Job: stop a 92 g battery from sliding on a smooth anodised deck when a quadcopter brakes or lands. Two equal pads lie side by side under the pack, one each side of the centreline.

Datum is the deck's centre between the strap rails, x to the side, y forward. The pack is 32 mm wide and 60 mm long. The rails' feet begin at x 18.1. Press nuts 4 mm across lie flush in the deck at (0, 27.2), (0, -8.8), (18.0, 9.2) and (9.5, -26.0), and at the mirrored places. Keep off them, so that the pad lies on plain deck.

The pack presses on the pair with 3.6 N at four times its weight. Expect sun, dust and damp. We buy 20,000 a year.

Grip needs soft rubber and a flat shape, nothing more. EPDM stands sun and damp. Self-adhesive sheet 1.5 mm thick, cut on a steel-rule die, needs no mould and no separate glue.

The pad runs from x 2.6 to 12.8 mm, inside the pack's 16 mm half-width, and is 45.2 mm long. Between y -13.4 and 13.4 its inner edge steps back to x 5.8, which leaves 3.8 mm to the nut on the centreline. The outer corners are cut off at a slant, and the rear one passes clear of the nut at (9.5, -26.0).

About 320 mm² is left on each pad, so 3.6 N on the pair is under 6 kPa and the rubber hardly sinks. The outline is the same fore and aft, so one die serves both sides. Its corners have radii of 0.5 and 1 mm.

The model, in CadQuery:

```python
"""Battery pad."""

import cadquery as cq

BATTERY_PAD = [(2.6, -21.3, 0.5), (4.6, -22.6, 0.5), (12.8, -17, 1), (12.8, 17, 1), (4.6, 22.6, 0.5), (2.6, 21.3, 0.5),
               (2.6, 15.8, 0.5), (5.8, 13.4, 1), (5.8, -13.4, 1), (2.6, -15.8, 0.5)]
BATTERY_PAD_T = 1.5

pad = cq.Workplane("XY").polyline([(x, y) for x, y, _ in BATTERY_PAD]).close().extrude(BATTERY_PAD_T)
for x, y, radius in BATTERY_PAD:
    pad = pad.edges(cq.selectors.NearestToPointSelector((x, y, BATTERY_PAD_T / 2))).fillet(radius)

result = pad
```
